**Role:** covers the front half of a honey extractor's drum. The user watches the combs through it and lifts it to change them.

**Positions from the drum's axis, y toward the user**
- Rim: a rolled edge with an outer radius of 305.4 mm, on which the lid lies by its weight.
- A beam's side at y = 30.
- Two hinge leaves with flat pads on the lid's upper face: 4.2 mm screws from below at x = ±184.5 and ±209.5, y = 62, with 15 mm washers.
- A hand knob on an M5 screw at x = 0, y = 272.

**Conditions:** indoors, 5 to 35 °C, honey splashes, wiped with warm water. Open, it leans back against the motor.

**Quantity:** 1,500 a year.

The user has to see through it, so the lid is clear acrylic sheet, 4 mm thick and about 0.6 kg. Flat sheet needs no mould and is laser cut, which also leaves smooth edges.

The radius is 312 mm, so the lid overlaps the rim by 6.6 mm all round. The straight edge lies at y = 33, 3 mm from the beam, and its two corners are rounded by 3 mm.

Acrylic grows with heat and cracks when a screw holds it tight. Between the outer screws, 419 mm apart, 30 °C changes its length by 0.07 × 0.419 × 30 = 0.9 mm. The holes are therefore 5.5 mm for 4.2 mm screws, and the wide washers cover them and spread the pressure. The knob's hole is 5.5 mm too. The lid has no other holes: nothing else is fastened to it, and an empty hole would leave the drum open to dirt above the combs.

The part in CadQuery (millimetres):

```python
"""Front lid."""

from math import sqrt
import cadquery as cq

HINGE_X = 197
HINGE_Y = 50
LEAF_SCREWS = [(-12.5, 12), (12.5, 12)]
LID_R, LID_EDGE, LID_T, LID_KNOB_Y, LID_HOLE = 312, 33, 4, 272, 5.5
LID_SCREWS = [(s * HINGE_X + x, HINGE_Y + y) for s in (-1, 1) for x, y in LEAF_SCREWS]


def make_rear_lid():
    half_edge = sqrt(LID_R**2 - LID_EDGE**2)
    return (
        cq.Workplane("XY")
        .moveTo(-half_edge, LID_EDGE)
        .lineTo(half_edge, LID_EDGE)
        .threePointArc((0, LID_R), (-half_edge, LID_EDGE))
        .close()
        .extrude(LID_T)
        .edges("|Z")
        .fillet(3)
        .faces(">Z")
        .workplane(origin=(0, 0, 0))
        .pushPoints(LID_SCREWS)
        .hole(LID_HOLE)
    )


result = (
    make_rear_lid()
    .faces(">Z")
    .workplane(origin=(0, 0, 0))
    .pushPoints([(0, LID_KNOB_Y)])
    .hole(LID_HOLE)
)
```
